Where a servo's lead leaves its case, dust and splashes must stay out and the wires must not be bent over a hard edge. The lead is a flat ribbon of three wires, each 1.4 mm across and side by side. It passes a notch 6.5 mm wide and 3.2 mm high in a plastic wall 1.8 mm thick. The notch is open at the bottom until a flat cover closes it. The cover's seal, a rubber cord 1 mm thick in a groove 0.74 mm deep, crosses under the notch and stands 0.26 mm proud. Inside the wall there is room 8.6 mm wide, and a circuit board lies 4.5 mm above the cover. The piece is threaded onto the lead before the wires are soldered, then laid in the notch. Oil and fuel may reach it outside. Make 10,000 a year.

Closing the case can do the sealing, so I make the neck larger than the notch: 6.8 x 3.6 mm in 6.5 x 3.2 mm. The cover then squeezes the rubber walls by about 12 % across and 18 % in height, onto the wires. Where the cord crosses beneath, neck and cord together give way by 0.66 mm, about 21 % of their rubber. NBR stands oil and fuel and is soft enough for this.

The passage follows the three wires with 0.02 mm to spare, between them as well as round their outsides. A passage that is flat between the wires, 0.98 mm high, would leave four grooves 0.4 mm wide and 0.49 mm deep along the lead. The squeeze would press rubber into them but need not fill them, so water could creep in. The three rounds alone meet at a height of 0.34 mm, and leave grooves only 0.04 mm wide for the squeeze to close. A flange 1 mm thick on each side of the wall stops the grommet being pulled either way. Both are 8.2 mm wide and 4.3 mm high, which passes just below the board. The neck between them is 0.05 mm longer than the wall is thick.

Outside, a tapering tail 2.5 mm long makes the lead bend gradually. The underside of neck and flanges is flat, so that the neck and the inner flange seat on the cover, and it is also where the mould parts. Along the tail, whose lower corners are rounded, the parting line steps up to half the tail's height. A side core forms the passage.

CAD program (FreeCAD, mm):

```python
"""Grommet."""

import math
import FreeCAD as App
import Part
from FreeCAD import Vector

lower_seam, upper_seam = 3.2, 22.5
draft = 0.6
lower_inset = 2.0  # of the room at the lower seam
wire_d, wire_z = 1.4, 4.9
grommet_neck, grommet_flange, grommet_flange_t, grommet_tail = (6.8, 3.6), (8.2, 4.3), 1.0, 2.5
lean = math.tan(math.radians(draft))
bottom_inset = (upper_seam - lower_seam) * lean


def grommet_passage():
    """The section of the three joined wires. The rounds overlap, with no flats between them that would let water in."""
    r = wire_d / 2 + 0.02
    x = wire_d / 2
    z = wire_z - lower_seam
    h = math.sqrt(r**2 - x**2)  # the rounds meet this far above and below the middle
    top_left, top_right = Vector(-x, 0, z + h), Vector(x, 0, z + h)
    low_left, low_right = Vector(-x, 0, z - h), Vector(x, 0, z - h)
    arcs = [
        Part.Arc(top_left, Vector(0, 0, z + r), top_right),
        Part.Arc(top_right, Vector(wire_d + r, 0, z), low_right),
        Part.Arc(low_right, Vector(0, 0, z - r), low_left),
        Part.Arc(low_left, Vector(-wire_d - r, 0, z), top_left),
    ]
    return Part.Face(Part.Wire([a.toShape() for a in arcs]))


def rounded_rectangle(width, height, radius, y, z):
    """A wire across the y axis, with its middle at height z."""
    a, b = width / 2, height / 2
    i, j = a - radius, b - radius
    k = radius * math.sqrt(0.5)

    def p(u, v):
        return Vector(u, y, z + v)

    return Part.Wire([
        Part.LineSegment(p(-i, -b), p(i, -b)).toShape(),
        Part.Arc(p(i, -b), p(i + k, -j - k), p(a, -j)).toShape(),
        Part.LineSegment(p(a, -j), p(a, j)).toShape(),
        Part.Arc(p(a, j), p(i + k, j + k), p(i, b)).toShape(),
        Part.LineSegment(p(i, b), p(-i, b)).toShape(),
        Part.Arc(p(-i, b), p(-i - k, j + k), p(-a, j)).toShape(),
        Part.LineSegment(p(-a, j), p(-a, -j)).toShape(),
        Part.Arc(p(-a, -j), p(-i - k, -j - k), p(-i, -b)).toShape(),
    ])


def make_grommet():
    """Its origin is on its flat underside, in the middle of the case's wall; the tail points to +y."""
    gap = lower_inset - bottom_inset + 0.05
    root = gap / 2 + grommet_flange_t
    neck = Part.makeBox(grommet_neck[0], gap, grommet_neck[1], Vector(-grommet_neck[0] / 2, -gap / 2, 0))
    flanges = [
        Part.makeBox(grommet_flange[0], grommet_flange_t, grommet_flange[1], Vector(-grommet_flange[0] / 2, y, 0))
        for y in (-root, gap / 2)
    ]
    sections = [
        rounded_rectangle(grommet_neck[0] - 2 * less, grommet_neck[1] - less, 0.8, y, grommet_neck[1] / 2)
        for y, less in ((root, 0), (root + grommet_tail, 0.2))
    ]
    tail = Part.makeLoft(sections, True)
    grommet = neck.multiFuse(flanges + [tail]).removeSplitter()
    length = root + grommet_tail
    passage = grommet_passage().translated(Vector(0, -length - 1, 0)).extrude(Vector(0, 2 * length + 2, 0))
    return grommet.cut(passage)


result = make_grommet()
Part.show(result)
```
